The hub that gathers the four ropes of a flying camera sits above a gimbal, on an upright stem. This part holds the hub at its height. Ten a year.

Datum: the gimbal's pivot axis, with heights along the stem.
- Stem: 17.95 mm diameter, rising from a shoulder at 17 mm. The shoulder is 30 × 40 mm. The stem is of 316 stainless steel, with a 13.7 mm neck below its thread.
- Hub: its flat underside is at 43 mm.
- A 4 mm dowel stands in the shoulder, 16.5 mm from the stem's centre, and must reach the hub to stop it turning.
- A castle nut above the hub is tightened to 40 N m on an M16 × 1.5 thread, then on to the next slot for its split pin, and clamps the stack.
- Room: 44 mm diameter round the stem, between the gimbal's cheeks (up to 22 mm high) and, just under the hub, the washers of the four rope pins.
- Outdoors, in rain.

This is a spacer in pure compression, so a plain turned ring of 6061-T6 does the job. The two faces fix its length at 26 mm.

At 40 N m the nut pulls about 40 / (0.2 × 0.016) = 12.5 kN. With an outside diameter of 42 mm, the ring overhangs the shoulder's 30 mm width, so only about 780 mm² bears there. That is 16 MPa, which aluminium carries without settling. The turn to the next slot pulls harder. The ring would yield only at about 240 MPa × 780 mm² = 187 kN, but the stem's neck yields at about 205 MPa × 147 mm² = 30 kN. Stem and stack together give about 3 µm per kN, so a full 60°, which is 0.25 mm of thread, would ask for some 80 kN more and overstretch the stem that carries the camera. The washer under the nut must therefore be rubbed down until a slot comes up within 5° past 40 N m. That is 0.02 mm, or 7 kN more, and makes about 20 kN.

The 42 mm also leaves 2.5 mm of metal outside the dowel hole, and 1 mm of room all round. That hole runs right through at 4.02 mm, so the ring slides over the dowel while the dowel still locates the hub. The bore is 18 mm with 0.5 mm lead-ins, and the outer edges have 1 mm chamfers. It is anodised red.

The part in build123d (millimetres):

```python
"""Collar."""

from functools import cache
from build123d import *

Z = Vector(0, 0, 1)
DOWEL_FIT = 0.02  # tight on one side, free on the other
LEAD_IN = 0.5
STEM_D = 18
COLLAR_D = 42
COLLAR_LOW = 17
HUB_LOW = 43
HUB_DOWEL_R = 16.5
HIGH = Align.MAX
MID = Align.CENTER
DOWN = (MID, MID, HIGH)


def spots(way, *points):
    """Places on a face that looks along way."""
    return [Location(Plane(point, z_dir=way)) for point in points]


def drill(at, d, depth):
    with Locations(*at):
        Cylinder(d / 2, depth, align=DOWN, mode=Mode.SUBTRACT)


def turned(profile):
    """Revolves a list of (diameter, z) about z; a third number chamfers that corner."""
    with BuildSketch(Plane.XZ) as half:
        Polygon(*[(p[0] / 2, p[1]) for p in profile], align=None)
        for p in profile:
            if len(p) > 2:
                chamfer(half.vertices().sort_by_distance((p[0] / 2, p[1], 0))[0], p[2])
    revolve(half.sketch, Axis.Z)


COLLAR = [(STEM_D, COLLAR_LOW, LEAD_IN), (COLLAR_D, COLLAR_LOW, 1), (COLLAR_D, HUB_LOW, 1), (STEM_D, HUB_LOW, LEAD_IN)]


@cache
def make_collar():
    with BuildPart() as collar:
        turned(COLLAR)
        drill(spots(Z, (0, HUB_DOWEL_R, HUB_LOW)), 4 + DOWEL_FIT, HUB_LOW - COLLAR_LOW)
    return collar.part


result = make_collar()
```
